A plastic cap closes the end of a robot joint's housing, and this seal between them has to keep out dust and water jets. The housing's end is a tube of 212 mm outside and 196 mm inside diameter, milled off at 20° to a square cut, so its rim is an oval; the cap's edge, 3.5 mm wide and flush with the outside, stops 1.4 mm above the rim when its six screws are tight on their posts. Fitters take the cap off for service and put it back on the same seal, and 1000 are needed a year.

A moulded cap on six screws can't press hard or evenly, so the seal must be soft. Closed-cell foam, 2 mm thick, is squeezed to the 1.4 mm gap, which is 30%. It is self-adhesive and stays on the housing when the cap comes off.

The tube is cut at 20°, so the outline is stretched by 1 / cos 20° in one direction: 211 mm wide and 224.5 mm long. It is drawn as eight arcs, which a steel-rule die can follow.

The outer edge lies 0.5 mm inside the housing's skin, so the foam doesn't show as a bulge. The ring is 4.5 mm wide at the sides. It reaches 1.5 mm further in than the cap's edge, so a cap that sits slightly off centre still lands on foam.

The model, in CadQuery:

```python
"""Large cap gasket."""

import math
import cadquery as cq

GASKET = 2
GASKET_INSET = 0.5

body = 106  # barrel radius
slant = 20
cap_wall = 3.5


def sin(degrees):
    return math.sin(math.radians(degrees))


def cos(degrees):
    return math.cos(math.radians(degrees))


def gasket_outline(r):
    """An oval of eight arcs that follows the slanted rim."""
    a, b = r / cos(slant), r
    oval = cq.Workplane("XY").moveTo(a, 0)
    for angle in range(0, 360, 45):
        middle, end = angle + 22.5, angle + 45
        oval = oval.threePointArc((a * cos(middle), b * sin(middle)), (a * cos(end), b * sin(end)))
    return oval.close()


gasket = gasket_outline(body - GASKET_INSET).extrude(GASKET)
gasket = gasket.cut(gasket_outline(body - cap_wall - 1.5).extrude(GASKET))

result = gasket
```
